A chiller's electric heater hangs in a tank whose level varies, and must never run dry. This casing keeps it under flowing water while the pump runs.

Heights are below the lid's underside, on the heater's axis:

- The casing hangs from the stainless lid, round a 76 mm opening. A flat 2 mm disc closes its bottom. The tank's floor is at 327 mm.
- The elements fill a circle of 60 mm and reach down to 305 mm.
- Water enters from the rear through a 19.05 mm pipe at 304 mm, at 15 L/min, and must spill back into the tank.
- A float on the axis lifts when water stands within 18 mm of the lid, and allows heating. After the pump stops it must drop within seconds.
- The tank's own level is normally at 173 mm, and never above 28 mm.
- Deionised water, 15 to 35 °C; no copper or brass.
- 400 a year.

The casing is a standing pipe that fills from below and overflows at the top. It is sawn from 88.9 × 2 mm stainless steel 304 tube and drilled. The 84.9 mm bore leaves 12 mm round the elements. At 323 mm long, plus its disc, it clears the tank's floor by 2 mm.

Twelve 12 mm holes let the water out. Their lower edges are 16 mm below the lid, so flowing water lifts the float, which needs 18. The tank's level can't come that high. Together they open 1,357 mm². Just full, with a discharge coefficient of 0.6, they pass about 16 L/min, so at 15 L/min the water runs about 11 mm deep in them and stays 5 mm below the lid.

The inlet hole is 19.25 mm across. A 4 mm hole near the bottom drains the casing to the tank's level once flow stops. Under a head of 157 mm it passes about 13 cm³/s, only 5% of the flow. A drop of 10 mm is at most 57 cm³, so at the tank's normal level the float falls in about 4 s.

CAD program (build123d, mm):

```python
"""Heater casing. Water enters low and spills at the top; the small hole drains it to the tank's level when the pump stops.

The solid's z runs up from the casing's lower end, 323 mm below the lid's underside, and +y is the rear.
Constants that end in _Z or _ZS are heights above the floor that the chiller stands on.
"""

from build123d import *

X, Y, Z = Vector(1, 0, 0), Vector(0, 1, 0), Vector(0, 0, 1)
CUT, SIDES = Mode.SUBTRACT, (-1, 1)
SHEET = 2.5
RAIL_ZS = (249, 536.5, 902.5)
TANK_SHELF_Z = RAIL_ZS[0] + 2 * SHEET
PIPE = (19.05, 1.2, 38)
PLAY = 0.1
TANK_H = 320
FOAM = 20
RIM_T = 6
LID_GASKET = 3
TANK_Z = TANK_SHELF_Z + FOAM
RIM_Z = TANK_Z + TANK_H
LID_Z = RIM_Z + RIM_T + LID_GASKET
EX_END = 16
EVAP_L = 206
EVAP_Z = 386
EVAP_ZS = [EVAP_Z + s * (EVAP_L / 2 - EX_END) for s in SIDES]
CASING_D = 88.9
CASING_T = 2
CASING_Z = 280
OVERFLOW_D, OVERFLOW_Z, OVERFLOWS, WEEP_D, WEEP_Z = 12, 593, 12, 4, 288


def at(point, axis=Z, across=None):
    """A place whose z lies along axis."""
    return Location(Plane(point, x_dir=across or (Y if abs(axis.X) > 0.9 else X), z_dir=axis))


def circle(place, d, count, start=0):
    return [place * Rot(0, 0, start + 360 * k / count) * Pos(d / 2, 0, 0) for k in range(count)]


def rod(d, zs, *places, mode=Mode.ADD):
    with Locations(*(place * Pos(0, 0, sum(zs) / 2) for place in places or [Pos()])):
        Cylinder(d / 2, max(zs) - min(zs), mode=mode)


def bore(d, zs, *places):
    rod(d, zs, *places, mode=CUT)


def both(half):
    return -half, half


def ring(outer, inner, length):
    with BuildPart() as piece:
        rod(outer, (0, length))
        bore(inner, (0, length))
    return piece.part


with BuildPart() as casing:
    add(ring(CASING_D, CASING_D - 2 * CASING_T, LID_Z - CASING_Z))
    bore(OVERFLOW_D, both(OVERFLOW_D), *(place * at(Z * 0, X) for place in circle(Pos(0, 0, OVERFLOW_Z - CASING_Z), CASING_D, OVERFLOWS)))
    bore(PIPE[0] + 2 * PLAY, (0, CASING_D), at((0, 0, EVAP_ZS[0] - CASING_Z), Y))
    bore(WEEP_D, (0, CASING_D), at((0, 0, WEEP_Z - CASING_Z), -Y))

result = casing.part
```
